Where a steel rivet passes through a glass lid, these keep metal off the glass and steam out of the hole; one goes in from each face, two holes a lid, so 120,000 a year. The glass is 4 mm thick, give or take 0.2 mm, with an 8 mm hole, and the rivet is 6 mm across. Taking the glass's mid-plane as datum, flat steel faces 12 mm across are held 3.6 mm above and below it, which leaves 1.6 mm on each side; the lid sees food, ovens at 200 °C and dishwashers.

Food-grade silicone suits the food, the heat and the soft contact with glass. It is compression moulded, with the mould parting at the flange's outer face.

The flange is 12 mm across, like the steel faces, and 2 mm thick. Squeezed into 1.6 mm it gives up 20%. With the glass at ±0.2 mm and each flange at ±0.1 mm, the squeeze stays between about 10 and 30%, so it neither leaks nor is crushed.

A sleeve, 8 mm outside, fills the hole and centres the rivet. Its 5.8 mm bore is tight on the 6 mm rivet and leaves a wall of 1.1 mm, thick enough to mould. It is 1.7 mm long, so two sleeves meeting in the hole leave 0.6 mm between them before the squeeze, and 0.4 mm in the thinnest glass. The flanges can therefore seat on the glass, and the squeezed rubber has room to move into.

The part in CadQuery (millimetres):

```python
"""Sealing washer. Its flange cushions the face of the glass; its sleeve centres the rivet and keeps it off the hole's edge.

Drawn unsqueezed and sleeve up, as the lower one sits. z = 0 is the flange's outer face, which lies 3.6 mm below the glass's mid-plane once fitted.
"""

import cadquery as cq

glass_hole = 8
seal_d = 12
seal_bore = 5.8
seal_t = 2
sleeve_length = 1.7  # each seal lines its half of the hole in the glass


def make_washer(d, bore, t):
    return cq.Workplane("XY").circle(d / 2).circle(bore / 2).extrude(t)


seal = make_washer(seal_d, seal_bore, seal_t).union(
    make_washer(glass_hole, seal_bore, seal_t + sleeve_length)
)

result = seal
```
